A small holder, 20 a year, for the sensor that gives a robot carriage its zero. The carriage is an aluminium plate that runs above a beam. Measure down from the plate's underside and outward from the beam's side face.

The target on that face is 5 mm thick. The sensor is 16 mm thick, 32 mm wide and 44 mm high, and weighs 50 g. It should look at the target across a 5 mm gap, so its back lies 26 mm out. Its two M4 screws sit 20 mm apart on a level line 26 mm down, and reach 4 mm past its back.

The carriage plate will be drilled to suit you. A vertical ram passes 90 mm out from the beam's face; stay clear of it. Speed is 1 m/s, and there's a little oil about.

The sensor hangs from a horizontal face and looks sideways, so the holder is an L. With 50 g to carry, a ready-made steel angle is ample: 40 × 40 × 4 mm, sawn 40 mm long and drilled in a jig. No bending is needed and the corner is already square.

One leg hangs down with its outer face 26 mm from the beam, and the sensor's back lies on it. It has two M4 threads, 20 mm apart and 26 mm down. In 4 mm of steel they have nearly six turns, and the screws end flush, so no nuts are needed in a tight place.

The other leg points away from the beam, under the carriage. Its tip is 66 mm out, which leaves 24 mm to the ram. Two 6.6 mm holes take M6 screws, 26 mm from the corner, so a 10 mm screw head has 17 mm to the hanging leg for a key. Zinc plating keeps rust off.

CAD program (CadQuery, mm):

```python
"""Sensor bracket, drawn upside down: z runs down from the carriage plate's underside, and y outward from the face that the sensor's back lies on, 26 mm from the beam."""

import cadquery as cq


def row(pitch, count):
    return [(i - (count - 1) / 2) * pitch for i in range(count)]


CLEARANCE = {4: 4.5, 5: 5.5, 6: 6.6, 8: 9, 10: 11, 12: 13.5, 16: 18}
SENSOR_PITCH = 20
ANGLE = 40
ANGLE_T = 4
ANGLE_L = 40
ANGLE_HOLE = 26
ANGLE_SCREWS = row(20, 2)

angle = (
    cq.Workplane("YZ")
    .polyline([(0, 0), (ANGLE, 0), (ANGLE, ANGLE_T), (ANGLE_T, ANGLE_T), (ANGLE_T, ANGLE), (0, ANGLE)])
    .close()
    .extrude(ANGLE_L / 2, both=True)
    # M6 clearance holes to the carriage plate
    .copyWorkplane(cq.Workplane("XY"))
    .pushPoints([(x, ANGLE_HOLE) for x in ANGLE_SCREWS])
    .circle(CLEARANCE[6] / 2)
    .cutBlind(ANGLE_T)
    # M4 tapped holes for the sensor
    .copyWorkplane(cq.Workplane("XZ"))
    .pushPoints([(x, ANGLE_HOLE) for x in row(SENSOR_PITCH, 2)])
    .circle(4 / 2)
    .cutBlind(-ANGLE_T)
)

result = angle
```
